A crawler finds the weld with a small receiver that listens to a 22 Hz magnetic field. The receiver's body is an aluminium extrusion, open at both ends. Design the closure for one end. Positions are from the section's centre.

- Section: an octagon, 50 mm wide and 42 mm high, its corners cut by 10 and 7 mm.
- Four M4 threads at (±17, ±13.5), 12 mm deep, in the end face.
- The closure may stand out 20 mm past the end and 5 mm round the section.
- It is the first thing to knock against the pipe, and must protect the body's edge.
- Drips must not run straight into the joint, and the field must not be disturbed.
- Two per crawler, 240 a year.

Knocks and a magnetic field both point to a tough plastic, so the cap is acetal. At 240 a year it is milled from plate, which needs no mould.

The cap is 18 mm thick. A recess 3 mm deep slips over the body's end with 0.3 mm of play, so the joint is covered from outside and drips run past it. Beyond the end, 15 mm of solid plastic take the knocks. The outline stands 3 mm proud of the body all round and so guards its edges too. The outer rim is chamfered by 1 mm, to slide off weld beads.

Four 4.5 mm holes are countersunk, so no head can catch. Countersunk M4 × 25 screws pass the 15 mm and reach about 10 mm into the body's threads. The recess is milled first, then the outer face.

The model, in CadQuery:

```python
"""Receiver cap."""

import cadquery as cq

CLEAR = {3: 3.4, 4: 4.5, 5: 5.5, 6: 6.6, 8: 9}  # ISO 273 medium
SINK = {4: 9.4, 6: 13.8, 8: 18.4}
receiver_size = (50, 42)
receiver_corner = (10, 7)
receiver_ports = [(y, z) for y in (-17, 17) for z in (-13.5, 13.5)]
cap_t, cap_lap, cap_proud = 18, 3, 3


def both(half):
    """The right half of a symmetric outline, from the bottom up, and its mirror image."""
    return half + [(-x, y) for x, y in reversed(half)]


def octagon(grow, radius, height):
    (w, h), (a, b), k = (v / 2 + grow for v in receiver_size), receiver_corner, 0.4 * grow
    corners = both([(w - a - k, -h), (w, b + k - h), (w, h - b - k), (w - a - k, h)])
    return (
        cq.Workplane("XY", origin=(0, 0, -cap_lap))
        .polyline(corners)
        .close()
        .extrude(height)
        .edges("|Z")
        .fillet(radius)
    )


cap = (
    octagon(cap_proud, 2, cap_t)
    .faces(">Z")
    .edges()
    .chamfer(1)
    .cut(octagon(0.3, 2.2, cap_lap))
)

# 90 degree countersinks.
cap = (
    cap.faces(">Z")
    .workplane(origin=(0, 0, 0))
    .pushPoints(receiver_ports)
    .cskHole(CLEAR[4], SINK[4], 90)
)

result = cap
```
